Inside a robot's forearm joint, a hollow shaft takes the drive from a belt pulley to the wave generator of a strain wave reducer. Heights count from the reducer's flange face. Ball bearings of 25 x 37 x 7 mm sit at -7 to 0 and at 19 to 26 mm; their inner rings are 28.8 mm outside. The wave generator, bore 27 mm, lies from 11 to 18 mm.

A rubber shaft seal for 24 mm runs at 27 to 31 mm. Cone rings of 24 mm bore clamp the pulley at 38.5 to 44.8 mm, and the pulley's cap must rest on the shaft's end at 49 mm. A fixed cable tube, 18 mm outside, passes right through. The shaft turns at up to 2,260 rpm, with 1.3 N m and 174 N of thrust either way, in grease. 1,500 a year.

The cable tube sets the bore: 20 mm leaves 1 mm all round. Torque hardly matters, as 1.3 N m shears the thinnest driven wall, 2 mm, with about 1 MPa. Ground seats and a hard seal track do matter, so the shaft is turned from 42CrMo4, hardened at the track and ground.

All parts but the first bearing go on from the pulley's end, so the diameters fall that way. A 28.6 mm collar from 0 to 11 mm stops the first bearing and the wave generator, yet stays within the bearing's inner ring. The generator is pressed on 27.03 mm. The second bearing sits on 25.01 mm against the step at 19 mm.

From 26.5 mm the shaft is 23.96 mm. The bearing passes over this without touching the seal's track, and the cone rings slide on. The last 3 mm taper to 21.5 mm, to open the seal's lip gently.

The part in CadQuery (millimetres):

```python
"""J4 input shaft."""

import cadquery as cq

LEAD = 0.5  # how far the second bearing's seat runs on past the bearing
PLAY = 0.04
TIGHT = 0.03
RING_FIT = 0.01

GEAR_LENGTH, CAM_FROM = 19, 11
BEARING = (25, 37, 7)  # 6805 with rubbing seals: bore, outside, width
SEAL_CONE = (21.5, 3)
CAM_BORE, COLLAR, PULLEY_BORE, SHAFT_BORE = 27, 28.6, 24, 20
CLAMP_HUB = 9
CAP_GAP = 1
CAP_THICK = 3
CAP_LIP = 1
CAP_TOP = CLAMP_HUB + CAP_GAP + CAP_THICK

JOURNAL, CAM_SEAT, PULLEY_SEAT = BEARING[0] + RING_FIT, CAM_BORE + TIGHT, PULLEY_BORE - PLAY
J4_WHEEL_AT = 37
SHAFT_LEAD = 0.3

start = -BEARING[2]
journal_end = GEAR_LENGTH + BEARING[2] + LEAD
top = J4_WHEEL_AT + CAP_TOP - CAP_LIP

# The seal's track is thinner than the journal, so the bearing passes over it without touching.
profile = [
    (SHAFT_BORE / 2, start),
    (JOURNAL / 2 - SHAFT_LEAD, start),
    (JOURNAL / 2, start + SHAFT_LEAD),
    (JOURNAL / 2, 0),
    (COLLAR / 2 - SHAFT_LEAD, 0),
    (COLLAR / 2, SHAFT_LEAD),
    (COLLAR / 2, CAM_FROM - SHAFT_LEAD),
    (COLLAR / 2 - SHAFT_LEAD, CAM_FROM),
    (CAM_SEAT / 2, CAM_FROM),
    (CAM_SEAT / 2, GEAR_LENGTH - SHAFT_LEAD),
    (CAM_SEAT / 2 - SHAFT_LEAD, GEAR_LENGTH),
    (JOURNAL / 2, GEAR_LENGTH),
    (JOURNAL / 2, journal_end - SHAFT_LEAD),
    (JOURNAL / 2 - SHAFT_LEAD, journal_end),
    (PULLEY_SEAT / 2, journal_end),
    (PULLEY_SEAT / 2, top - SEAL_CONE[1]),
    (SEAL_CONE[0] / 2, top),
    (SHAFT_BORE / 2, top),
]

result = cq.Workplane("XZ").polyline(profile).close().revolve(360, (0, 0), (0, 1))
```
